- Last gear inside a pool cleaner's traction gearbox; it turns the output shaft.
- Datum: gear's inner end face, z = 0, on the shaft's axis.
- Driving pinion: acetal, 14 teeth, module 1, shifted out by 0.3, at 22 mm, z from -1 to 7. The step is 30 to 14.
- Shaft: 8 mm with a flat 3.2 mm from the axis, z from 1.2 to 6.5; then a collar 10 mm across, which is pushed in against the gear from the outside.
- Gearbox plate: a round rest, 9.8 mm across, ends at z = 1 and must hold the gear roughly central until the shaft is in.
- Gearbox cover: at z = 8.
- Torque: 0.57 N m running, 1.13 N m at stall; 120 rpm, both ways.
- Greased and dry.
- 50,000 a year.

A flat drive concentrates the load. At 1.13 N m it acts at about 1.6 mm from the axis with some 700 N, on 2.4 x 5.1 mm of flat: about 60 MPa on average. That is too much for a plastic gear over time, so this one is steel. Pressing and sintering gives teeth and flatted bore in one stroke, with no cutting.

The gear has 30 teeth, shifted in by 0.3 module to suit the pinion, and is 7.5 mm wide, which leaves 0.5 mm to the cover.

Each face has a recess 10.4 mm across and 1.2 mm deep. One sits on the plate's rest, so the gear waits in line for the shaft; the other takes the shaft's collar. As both are alike, the gear goes in either way round. The bore has 0.06 mm of play on the shaft, so that it slides in.

CAD program (FreeCAD, mm):

```python
"""Output gear. The same either way up: one recess centres it on the carrier's rest until the shaft goes in, the other takes the shaft's collar."""

import FreeCAD as App
import Part
from FreeCAD import Vector
from math import acos, cos, degrees, pi, radians, sin, sqrt, tan

SHAFT_D = 8
BOX_MODULE, BOX_BACKLASH, BOX_SHIFT = 1, 0.15, 0.3
OUTPUT_TEETH = 30
OUTPUT_FACE, OUTPUT_RECESS, OUTPUT_FLAT = 7.5, (10.4, 1.2), 3.2


def polar(radius, angle):
    return Vector(radius * cos(radians(angle)), radius * sin(radians(angle)), 0)


def gear(module, teeth, backlash, shift=0.0, tip=1.0, root=1.25):
    """A 20 degree involute spur gear, one tooth on +x."""
    pitch, pressure = module * teeth / 2, radians(20)
    base = pitch * cos(pressure)
    outer, inner = pitch + module * (tip + shift), pitch - module * (root - shift)
    thick = module * (pi / 2 + 2 * shift * tan(pressure)) - backlash / 2

    def half(radius):
        roll = acos(min(base / radius, 1))
        return degrees(thick / (2 * pitch) + tan(pressure) - pressure - tan(roll) + roll)

    low, edges = max(base, inner + 0.2 * module), []
    flank = [low, (low + outer) / 2, outer]
    foot = half(low) + degrees(0.1 * module / inner)
    for k in range(teeth):
        turn = k * 360 / teeth
        up, down = ([polar(r, turn + way * half(r)) for r in flank] for way in (-1, 1))
        feet = [polar(inner, a) for a in (turn - foot, turn + foot, turn + 360 / teeth - foot)]
        edges += [
            Part.LineSegment(feet[0], up[0]).toShape(),
            Part.Arc(*up).toShape(),
            Part.LineSegment(up[2], down[2]).toShape(),
            Part.Arc(*down[::-1]).toShape(),
            Part.LineSegment(down[0], feet[1]).toShape(),
            Part.LineSegment(feet[1], feet[2]).toShape(),
        ]
    return Part.Face(Part.Wire(edges))


def box_gear(teeth):
    """Pinions are shifted out, and their wheels in by as much."""
    return gear(BOX_MODULE, teeth, BOX_BACKLASH, BOX_SHIFT if teeth < 17 else -BOX_SHIFT)


def flatted(d, flat):
    """A circle with a flat on +x."""
    edge = sqrt((d / 2) ** 2 - flat**2)
    top, bottom = Vector(flat, edge, 0), Vector(flat, -edge, 0)
    arc = Part.Arc(top, Vector(-d / 2, 0, 0), bottom).toShape()
    return Part.Face(Part.Wire([arc, Part.LineSegment(bottom, top).toShape()]))


def output_gear_bore():
    return flatted(SHAFT_D + 0.06, OUTPUT_FLAT + 0.05)


wheel = box_gear(OUTPUT_TEETH).extrude(Vector(0, 0, OUTPUT_FACE))
recess_d, recess_depth = OUTPUT_RECESS
for z, way in ((0, 1), (OUTPUT_FACE, -1)):
    wheel = wheel.cut(Part.makeCylinder(recess_d / 2, recess_depth, Vector(0, 0, z), Vector(0, 0, way)))
wheel = wheel.cut(output_gear_bore().extrude(Vector(0, 0, OUTPUT_FACE)))

result = wheel
Part.show(result)
```
